Each phase and the neutral of an 11 kW car charging socket need a contact that grips a 6 mm plug pin and carries 16 A at 400 V. Depths are from the socket's rim. The contact's mouth must lie 13.7 mm deep; round its front is a bore of 8.6 mm at the mouth, widening to 8.9 mm at a step 31.9 mm deep. Behind the step the bore is 10 mm, and a retainer closes it 36.2 mm deep, with a 7.9 mm hole that widens toward an insulating sleeve's end at 52 mm. A slot through one side of the sleeve, from 43.9 mm deep to its end, leaves room for a clamping screw and its key; it is 3.7 mm wide at the end and narrows to 3.4 mm. A 4 mm² wire arrives from behind and must be replaceable. The socket may stand open to rain, so no water may pass the contact, with an O-ring of 1.5 mm cord available for the 10 mm bore. It works from -30 to 50 °C, and four to a station make 80,000 a year.

The contact must be a spring, a conductor and a plug against water in one piece. Phosphor bronze does all three; silver plating keeps the contact resistance low.

Two saw cuts, 17.5 mm long, split the 7.5 mm sleeve into four fingers. Only a short band at the mouth, 5.7 mm in bore, touches the pin, so each finger opens (6 - 5.7) / 2 = 0.15 mm there. Behind the band the bore widens to 6.3 mm and stays clear of the pin. The slit section is π/4 × (7.5² - 6.3²) - 4 × 0.6 × 0.6 = 11.6 mm², so 16 A gives 1.4 A/mm².

A 9.5 mm shoulder, 4 mm thick, sits between step and retainer with 0.3 mm of play and takes the pin's push and pull. Its groove holds the O-ring, squeezed by about 19%. The metal between the front bore and the wire bore is solid, so water cannot pass through the middle.

The tail takes the wire in a 3.4 mm bore under an M3 set screw.

The part in CadQuery (millimetres):

```python
"""Power contact."""

from math import radians, tan
import cadquery as cq

POWER_CONTACT = dict(sleeve=7.5, band=5.7, relief=6.3, length=22.5, slit=17.5, wire=3.4, screw=3)
BAND_L, MOUTH, SLIT_W, RELIEF_END, BORE_FLOOR = 1.8, 0.3, 0.6, 4.5, 4
SHOULDER, SHOULDER_T, GROOVE_Z, GROOVE_W = 1, 4, 2, 2  # the shoulder has a groove for an O-ring
TAIL_L, WIRE_L, SET_Z = 14, 9, -10  # the tail is a pillar terminal


def turned(*points):
    """A profile of (radius, Z) points, revolved about Z."""
    return cq.Workplane("XZ").polyline(points).close().revolve(360, (0, 0), (0, 1))


def contact(sleeve, band, relief, length, slit, wire, screw):
    """A sleeve slit into four fingers that the pin spreads, and a tail that clamps the wire; Z = 0 is the back of the shoulder."""
    r, band, relief, wire, top = sleeve / 2, band / 2, relief / 2, wire / 2, length
    point, drilled, end = 1 / tan(radians(59)), band - 0.05, WIRE_L - TAIL_L
    rim = r + SHOULDER
    groove_start, groove_end = GROOVE_Z - GROOVE_W / 2, GROOVE_Z + GROOVE_W / 2

    body = turned(
        (0, -TAIL_L), (r, -TAIL_L), (r, 0), (rim, 0),
        (rim, groove_start), (r, groove_start), (r, groove_end), (rim, groove_end),
        (rim, SHOULDER_T), (r, SHOULDER_T), (r, top), (0, top),
    )
    pin_bore = turned(
        (0, BORE_FLOOR - drilled * point), (drilled, BORE_FLOOR), (drilled, RELIEF_END),
        (relief, RELIEF_END), (relief, top - BAND_L), (band, top - BAND_L),
        (band, top - MOUTH), (band + MOUTH, top), (0, top),
    )
    wire_bore = turned((0, -TAIL_L), (wire, -TAIL_L), (wire, end), (0, end + wire * point))
    screw_hole = cq.Workplane("XZ").center(0, SET_Z).circle(screw / 2).extrude(-sleeve)
    slit_floor = cq.Workplane("XY", origin=(0, 0, top - slit))
    slits = slit_floor.rect(2 * sleeve, SLIT_W).extrude(slit).union(
        slit_floor.rect(SLIT_W, 2 * sleeve).extrude(slit)
    )
    return body.cut(pin_bore).cut(wire_bore).cut(screw_hole).cut(slits)


result = contact(**POWER_CONTACT)
```
